Lower shell of a 207 g folding quadcopter; 50,000 a year. It stands on the ground and carries the items below. Millimetres: x from the centre plane, y rearward from midway between the hinges, z from the ground.

- Rear arms: axes x ±33, y 26; rings up to 12 across, z 6.6–21.9, turn 127° forward from 39° rearward of straight out. Bores: 6.18 up to z 8.6; 5.98 at z 17.8, narrowing upward by 0.55° a side. Bending 78 N mm each.
- Hold each arm open and folded by its ring's 45° notches: 0.3 wide floor, 5.45 from the axis, z 17.4–21.9.
- Chassis: seam z 22; spigots 3.6 × 3.3 on the hinge axes and bosses at x ±19.4, y −38, all with pilots for 1.7 screws.
- Tilting camera: 25.4 wide; 4 mm trunnions, y −55, z 22, with 7 mm foam washers; its flex leaves rearward.
- Nose bezel: 38 wide, from z 10 up.
- Battery: 31 wide, underside z 15, enters at y 39; its latch's barb, 14 wide and 1.1 deep, drops behind this shell's rear wall.
- Battery plug: underside z 22.5, y −40 to −36.2; rests on this shell.
- Video board: y −36 to 10, up to 2 W; holes (9.5, −21), (−9.5, −2); its lead leaves toward −x at y −11, its antenna's coax toward +x at y 4.2.
- Downward camera: 8.5 square, barrel 6.8, y 21.

So many interfaces in one shell call for a moulding. I choose ABS with 1.2 mm walls, and sides that lean 3° for release.

The hinge posts are 5.8 mm at the top and widen by 0.55° a side, which leaves about 0.1 mm of clearance in both bores. A socket in each post takes the chassis's spigot, and a screw from below joins them, so the post is held at both ends.

Beside each post stands a 15 mm tongue, tapered from 2.3 to 1.25 mm to spread the bending. Its nub has a 0.5 mm tip, wider than the notch's floor, so it bears on both flanks without play. An opening below lets the mould form the nub without a slide.

Half bearings of 4.2 mm carry the trunnions. Two rails guide the battery above the video board, and seven slots of 13 × 2 mm cool that board. Four feet lift the vents 3 mm off the ground.

The model, in build123d:

```python
"""Belly cover."""

import math
from build123d import *

CUT = Mode.SUBTRACT
SIDES = (1, -1)
WALL, RIB = 1.2, 1.4  # shells, and the root of tall ribs
PLAY = 0.2  # between mouldings that pass each other
BELLY_Z = 3
LOW_SEAM = 22
BAY_Y = 39
BODY_PLAN = [(0, -68), (11, -67.4), (19, -64.8), (23, -58.5), (24.7, -48), (26.2, -34), (26.6, -18), (25.6, -5), (24, 10), (22.8, 26), (22, BAY_Y)]
BELLY_DRAFT = 3
BELLY_BEVEL = (7, 3.2)  # height at which it starts, and how far it draws in
CHIN = ((-68, 6), (-45, BELLY_Z))
BEZEL_HALF, BEZEL_Z = 19, (10, 39)
WINDOW_HALF = 13.2
FEET, FOOT = [(s * 14, y) for s in SIDES for y in (-31, 27)], (2.6, 10)
BELLY_VENTS = [-30 + 5 * k for k in range(7)]
HINGE_X = 33
HINGE_Y = 26
ARM_ANGLE = 39
FOLD = 127
REAR_LOW_FORK = [(16.5, 14.8), (41, 20.6), (42, 28.4), (38.5, 34), (16.5, 37.6)]
JAW = 3.5
POST_D, POST_DRAFT, SPIGOT_D, SPIGOT = 5.8, 0.55, 3.6, 3.3
END_FLOAT = 0.1
LEAD_IN = 0.3
TONGUE_X = 26.4
TONGUE_Y = (20.2, 28.9)
REAR_TONGUE = 2.3
TONGUE_TAPER, TONGUE_ROOT_R = 2, 0.7  # degrees a side, and the fillet round its root
NUB_R, NUB_TIP, NUB_H, RAMP = 5.2, 0.5, 2.4, 45  # the nub, whose flanks slide even when dry
ROOT_R = 6
REAR_SPLIT = 13.3
REAR_UNDER = 6.7
TILT_Y = -55
TILT_Z = LOW_SEAM
TRUNNION_D = 4
CHEEK_X, RECESS_Y = (WINDOW_HALF, 14.6), -43.3
WASHER_D = 7
SENSOR = 8.5
BARREL_D = 6.8
BARREL_H = 3
FLOW_Y = 21  # downward camera
PACK_HALF = 15.5
PACK_Z = (15, 31)
PACK_FRONT = -36
MOUTH_LEAD = 0.7
CONTACT_FLOOR = 22.5
VIDEO_HEADER = (-8.5, -11)
VIDEO_Y = (-36, 10)
VIDEO_Z = 7.5
VIDEO_SCREWS = [(9.5, -21), (-9.5, -2)]
NOSE_SCREWS = [(s * 19.4, -38) for s in SIDES]
BIG, SMALL = 1.7, 1.4  # tapping screws
PILOT, CLEAR, WELL = {BIG: 1.35, SMALL: 1.1}, {BIG: 1.9, SMALL: 1.6}, {BIG: 3.6, SMALL: 3.1}
WEB = 1.5  # under a screw's head


def lean(height, draft):
    return abs(height) * math.tan(math.radians(draft))


def inset(points, by):
    """A polygon with every side moved inward."""
    turn = math.copysign(1, sum(a[0] * b[1] - a[1] * b[0] for a, b in zip(points, points[1:] + points[:1])))
    out = []
    for a, b, c in zip(points[-1:] + points, points, points[1:] + points[:1]):
        m, n = (Vector(p[1] - q[1], q[0] - p[0]).normalized() * turn for p, q in ((a, b), (b, c)))
        p = Vector(*b) + (m + n) * (by / (1 + m.dot(n)))
        out.append((p.X, p.Y))
    return out


def both_sides(half):
    return half + [(-x, y) for x, y in half[::-1]]


def prism(points, z0, z1, draft=0.7):
    """The polygon at z0, narrowing toward z1."""
    ends = ((points, z0), (inset(points, lean(z1 - z0, draft)), z1))
    return Solid.make_loft([Wire.make_polygon([(x, y, z) for x, y in ring]) for ring, z in ends], ruled=True)


def slab(x0, x1, y0, y1, z0, z1, draft=0.7):
    return prism([(x0, y0), (x1, y0), (x1, y1), (x0, y1)], z0, z1, draft)


def block(x0, x1, y0, y1, z0, z1):
    return Solid.make_box(abs(x1 - x0), abs(y1 - y0), abs(z1 - z0), Plane((min(x0, x1), min(y0, y1), min(z0, z1))))


def layer(z0, z1):
    return block(-120, 120, -120, 120, z0, z1)


def peg(x, y, d, z0, z1, draft=0.7):
    """A boss or cored hole of diameter d at z0, narrowing toward z1."""
    base = Plane((x, y, z0), z_dir=(0, 0, z1 - z0))
    if not draft:
        return Solid.make_cylinder(d / 2, abs(z1 - z0), base)
    return Solid.make_cone(d / 2, d / 2 - lean(z1 - z0, draft), abs(z1 - z0), base)


def pin(x, y, d, z0, z1):
    return peg(x, y, d, z0, z1, 0)


def funnel(x, y, d, mouth, way, lead=LEAD_IN):
    """The lead-in of a hole of diameter d that runs up (way 1) or down (-1) from its mouth."""
    return Solid.make_cone(d / 2 + lead, d / 2 - 0.1, lead + 0.1, Plane((x, y, mouth), z_dir=(0, 0, way)))


def across(points, x0=-60, x1=60):
    """A profile of (y, z) drawn across the body."""
    return Solid.extrude(Face(Wire.make_polygon([(x0, y, z) for y, z in points])), (x1 - x0, 0, 0))


def axle(y, z, d, x0, x1):
    return Solid.make_cylinder(d / 2, abs(x1 - x0), Plane((x0, y, z), z_dir=(x1 - x0, 0, 0)))


def beyond_slope(slope, wall, way):
    """All that lies above (way 1) or below (-1) the line through two (y, z), moved a wall's thickness into the piece."""
    (y0, z0), (y1, z1) = slope
    rise = (z1 - z0) / (y1 - y0)
    ends = [(y, z0 + rise * (y - y0) - way * wall * math.hypot(1, rise)) for y in (y0 - 30, y1 + 30)]
    return across(ends + [(y, z + way * 80) for y, z in ends[::-1]])


def pilot(x, y, size, z0, z1):
    """The hole in which a tapping screw forms its thread, with a lead-in at its mouth z0."""
    lead = Solid.make_cone(size / 2 + 0.1, PILOT[size] / 2, 0.3, Plane((x, y, z0), z_dir=(0, 0, z1 - z0)))
    return lead.fuse(pin(x, y, PILOT[size], z0, z1))


def well(x, y, size, z0, seat):
    """A counterbore from z0 up to a screw's seat, and the hole through the web above it."""
    return peg(x, y, WELL[size] + 2 * lean(seat - z0, 0.6), z0, seat, 0.6).fuse(pin(x, y, CLEAR[size], seat, seat + WEB + 0.1))


def plan_wire(half, z, by, rear_by=None):
    """The outline at height z, drawn in from the widest one: a spline down each side, round the nose if it starts on the centre line."""
    rear_by = by if rear_by is None else rear_by
    side = []
    for k, (x, y) in enumerate(half):
        if 0 < k < len(half) - 1:
            way = ((Vector(*half[k + 1]) - Vector(x, y)).normalized() + (Vector(x, y) - Vector(*half[k - 1])).normalized()).normalized()
        else:
            way = Vector(0, 1) if x else Vector(1, 0)
        side.append(Vector(x - way.Y * by, y + way.X * by - rear_by * (k == len(half) - 1), z))
    other = [Vector(-p.X, p.Y, z) for p in side]
    steps = [0]
    for a, b in zip(half, half[1:]):
        steps.append(steps[-1] + math.dist(a, b))
    if half[0][0]:
        return Wire([Edge.make_spline(side, parameters=steps), Edge.make_line(side[-1], other[-1]), Edge.make_spline(other, parameters=steps), Edge.make_line(other[0], side[0])])
    return Wire([Edge.make_spline(other[:0:-1] + side, parameters=[-s for s in steps[:0:-1]] + steps), Edge.make_line(side[-1], other[-1])])


def tub(wall, top=LOW_SEAM):
    """The belly: leaning sides, a bevel round the bottom and a rising chin."""
    start, drawn_in = BELLY_BEVEL
    slope = math.tan(math.radians(BELLY_DRAFT))
    levels = [(top, wall + slope * (LOW_SEAM - top)), (start + 0.35 * wall, wall + slope * (LOW_SEAM - start - 0.35 * wall)), (BELLY_Z + wall, drawn_in + 0.55 * wall)]
    return Solid.make_loft([plan_wire(BODY_PLAN, z, by, wall + slope * (LOW_SEAM - z)) for z, by in levels], ruled=True).cut(beyond_slope(CHIN, wall, -1))


def bezel_gap(z0, z1):
    """The opening for the bezel in a shell's nose, widest at z0."""
    half = BEZEL_HALF + 0.1 + lean(z1 - z0, 0.7)
    return slab(-half, half, -100, -57, z0, z1)


def at_corner(points, side, end):
    return [(side * x, end * y) for x, y in points]


def swing(side, end, inner):
    """The room that an arm sweeps in its fork. Its two long sides are the stops, open and folded."""
    def flank_point(angle, way, along):
        c, s = math.cos(math.radians(angle)), math.sin(math.radians(angle))
        return HINGE_X + along * c - way * (ROOT_R - 0.04) * s, HINGE_Y + along * s + way * (ROOT_R - 0.04) * c
    folded = ARM_ANGLE - FOLD
    points = [flank_point(ARM_ANGLE, 1, 24), flank_point(ARM_ANGLE, 1, 0.8), (27.6, 32.7), (inner, 33.2), (inner, 19), flank_point(folded, -1, 7), flank_point(folded, -1, 22), (75, 4), (75, 46)]
    return at_corner(points, side, end)


def swing_room(side, end, inner, floor, mouth):
    """That room from a jaw's face outward, widening with the draft."""
    return prism(swing(side, end, inner), floor, mouth, -0.6)


def post_d(depth):
    """The post's diameter so far below its top."""
    return POST_D + 2 * lean(depth - LEAD_IN, POST_DRAFT)


def hinge_post(side, end, floor, top):
    """The post that an arm turns on, with a lead-in at its top."""
    x, y = side * HINGE_X, end * HINGE_Y
    r = POST_D / 2
    points = [(0, floor), (post_d(top - floor) / 2, floor), (r, top - LEAD_IN), (r - LEAD_IN, top), (0, top)]
    return Solid.revolve(Face(Wire.make_polygon([(x + r, y, z) for r, z in points])), 360, Axis((x, y, 0), (0, 0, 1)))


def post_holes(side, end, under, top):
    """The screw's well from below, and the socket for the upper jaw's spigot."""
    x, y = side * HINGE_X, end * HINGE_Y
    return [well(x, y, BIG, under - 0.1, top - SPIGOT - WEB), peg(x, y, SPIGOT_D + 0.15, top + 0.1, top - SPIGOT), funnel(x, y, SPIGOT_D + 0.15, top, -1)]


def ramps(depth, tip):
    """The wedge of a detent's nub or notch, from its tip at (0, 0) toward +x."""
    half = tip / 2 + depth / math.tan(math.radians(RAMP))
    return [(0, -tip / 2), (depth, -half), (depth, half), (0, tip / 2)]


def tongue(side, end, thick, root, top):
    """The detent: a tapered flat spring on a foot in the jaw, with round ends for the wires to pass. The nub at its top presses into the ring's notches and has a lead-in for the arm."""
    def nub(back, z):
        points = [(HINGE_X - NUB_R - back - x, HINGE_Y + y) for x, y in ramps(HINGE_X - NUB_R - back - TONGUE_X + 0.3, NUB_TIP)]
        return Wire.make_polygon([(x, y, z) for x, y in at_corner(points, side, end)])
    (near, far), foot = TONGUE_Y, TONGUE_ROOT_R + 0.05
    with BuildPart() as spring:
        # It leans toward the post, so that the taper is on its back and its face has only draft
        with BuildSketch(Plane((side * (TONGUE_X - thick / 2), end * (near + far) / 2, root - 0.1)).rotated((0, side * (TONGUE_TAPER - 0.6), 0))):
            SlotOverall(far - near, thick, rotation=90)
        extrude(amount=top - root + 1, taper=TONGUE_TAPER)
        add(layer(top, top + 2), mode=CUT)
        add(slab(side * (TONGUE_X - thick - foot), side * (TONGUE_X + foot), end * (near - foot), end * (far + foot), root, root - JAW))
        fillet(spring.faces().filter_by(Plane.XY).sort_by(Axis.Z)[1].inner_wires()[0].edges(), TONGUE_ROOT_R)
        add(Solid.make_loft([nub(0, top - NUB_H), nub(0.02, top - 0.6), nub(0.6, top)], ruled=True))
    return spring.part


def nub_window(side, end, under, top):
    """The opening in the jaw through which the mould forms the nub's underside. It runs past the tongue's end, and so leaves no narrow strip at the root."""
    return slab(side * (TONGUE_X - 0.16), side * (HINGE_X - NUB_R + 0.2), end * (HINGE_Y - 2), end * (TONGUE_Y[1] + TONGUE_ROOT_R + 0.1), top - NUB_H, under - 0.1, -0.6)


REAR_JAW_FACE = REAR_SPLIT - REAR_UNDER - END_FLOAT
REAR_TONGUE_TOP = LOW_SEAM - 0.5
TUNNEL_X = PACK_HALF + 0.25


def cheek_leads(way):
    """Bevels on the cheeks of chassis (way 1) or belly (-1), over which the camera's foam washers slip in."""
    edge = [(CHEEK_X[0] - 0.3, 2), (CHEEK_X[0] - 0.3, -0.1), (CHEEK_X[0] + 0.55, -0.1)]
    return [Solid.extrude(Face(Wire.make_polygon([(s * x, TILT_Y - WASHER_D / 2 - 0.5, TILT_Z + way * z) for x, z in edge])), (0, WASHER_D + 1, 0)) for s in SIDES]


RAIL_X, RAIL_TOP = (13.3, 14.6), PACK_Z[0] - 0.1
FLOOR_Z = BELLY_Z + WALL


def belly_mouth():
    """The bay's mouth, flared at its sides and bevelled at its sill."""
    flare = BAY_Y - lean(LOW_SEAM - RAIL_TOP, BELLY_DRAFT) - MOUTH_LEAD + 0.1
    half = [(TUNNEL_X, 36.5), (TUNNEL_X, flare), (TUNNEL_X + 2, flare + 2)]
    sill = across([(flare, RAIL_TOP + 0.5), (flare, RAIL_TOP), (flare + 1.9, RAIL_TOP - 1.9), (flare + 1.9, RAIL_TOP + 0.5)], 0.1 - TUNNEL_X, TUNNEL_X - 0.1)
    return prism(both_sides(half), RAIL_TOP, LOW_SEAM + 1, -0.7).fuse(sill)


def nose_screw_wells():
    return [well(x, y, BIG, BELLY_Z - 0.1, LOW_SEAM - WEB) for x, y in NOSE_SCREWS]


root = FLOOR_Z - 0.3
with BuildPart() as belly:
    add(tub(0))
    add([prism(at_corner(REAR_LOW_FORK, s, 1), LOW_SEAM, BELLY_Z, 1) for s in SIDES])
    add(tub(WALL, LOW_SEAM + 1), mode=CUT)
    add([bezel_gap(LOW_SEAM + 1, BEZEL_Z[0] - 0.1), belly_mouth()], mode=CUT)
    for s in SIDES:
        add(swing_room(s, 1, 18, REAR_JAW_FACE, LOW_SEAM + 1), mode=CUT)
        add([hinge_post(s, 1, REAR_JAW_FACE - 0.5, LOW_SEAM), tongue(s, 1, REAR_TONGUE, REAR_JAW_FACE, REAR_TONGUE_TOP)])
        add(post_holes(s, 1, BELLY_Z, LOW_SEAM) + [nub_window(s, 1, BELLY_Z, REAR_TONGUE_TOP)], mode=CUT)
    # Camera recess, battery rails, rests for the plug, walls that keep the rear wires off the battery, ribs that steady rails and seam, and bosses
    inside = []
    for s in SIDES:
        inside += [slab(s * (CHEEK_X[0] - 0.1), s * (CHEEK_X[1] + 0.1), -64.3, RECESS_Y + WALL, root, LOW_SEAM, 0.6), slab(s * RAIL_X[0], s * RAIL_X[1], -33, BAY_Y - 1, root, RAIL_TOP),
                   slab(s * 4.3, s * 5.8, -40, PACK_FRONT - 0.8, root, CONTACT_FLOOR, 0.6)]
        inside += [slab(s * (TUNNEL_X + 0.15), s * (TUNNEL_X + 0.15 + RIB), 17, BAY_Y - 0.9, root, LOW_SEAM - 0.2, 0.6)]
        inside += [slab(s * x0, s * x1, y - 0.75, y + 0.75, root, top) for x0, x1, y, top in ((RAIL_X[1] - 0.5, 26.5, -27, RAIL_TOP - 3), (19.5, 26.5, -2.5, LOW_SEAM - 0.2), (RAIL_X[1] - 0.5, TUNNEL_X + 1, 18, RAIL_TOP - 0.5))]
    inside += [slab(-CHEEK_X[1] + 0.5, CHEEK_X[1] - 0.5, RECESS_Y, RECESS_Y + WALL + 0.3, root, LOW_SEAM, 0.6)]
    inside += [peg(x, y, 6.2, root, LOW_SEAM, 0.6) for x, y in NOSE_SCREWS]
    envelope = tub(WALL / 2, LOW_SEAM + 2)
    add([part for feature in inside for part in feature.intersect(envelope)])
    add([peg(x, y, 3.6, root, VIDEO_Z) for x, y in VIDEO_SCREWS] + [peg(s * 10, y, 2, root, VIDEO_Z) for s in SIDES for y in (VIDEO_Y[0] + 2, VIDEO_Y[1] - 2)])
    half = SENSOR / 2 + 0.1
    add(slab(-half - 1.1, half + 1.1, FLOW_Y - half - 1.1, FLOW_Y + half + 1.1, root, BELLY_Z + BARREL_H + 2.5))
    add([slab(-half, half, FLOW_Y - half, FLOW_Y + half, BELLY_Z + BARREL_H, 12), pin(0, FLOW_Y, BARREL_D + PLAY, 2, 8)], mode=CUT)
    add([slab(x - FOOT[0] / 2, x + FOOT[0] / 2, y - FOOT[1] / 2, y + FOOT[1] / 2, BELLY_Z + 0.1, 0, 6) for x, y in FEET])
    add(nose_screw_wells() + [pilot(x, y, SMALL, VIDEO_Z, BELLY_Z + 0.7) for x, y in VIDEO_SCREWS], mode=CUT)
    # Opening under the camera, half bearings, ways for the flex, the video lead and the antenna's coax, and vents
    add([block(-WINDOW_HALF + 0.15, WINDOW_HALF - 0.15, -75, RECESS_Y - 0.05, 0, BEZEL_Z[0] + 0.5), axle(TILT_Y, TILT_Z, TRUNNION_D + PLAY, -15, 15)], mode=CUT)
    add(cheek_leads(-1), mode=CUT)
    add([slab(-5.5, 5.5, RECESS_Y - 1, RECESS_Y + 2.5, 9, LOW_SEAM + 1, -0.7), slab(-12.5, -15.5, VIDEO_HEADER[1] - 4, VIDEO_HEADER[1] + 4, 6.5, 16, -0.7), slab(12.5, 15.5, 1.5, 7, 6.5, 16, -0.7)], mode=CUT)
    with BuildSketch(Plane.XY.offset(BELLY_Z)), Locations([(0, y) for y in BELLY_VENTS]):
        SlotOverall(13, 2)
    extrude(amount=WALL, mode=CUT)

result = belly.part
```
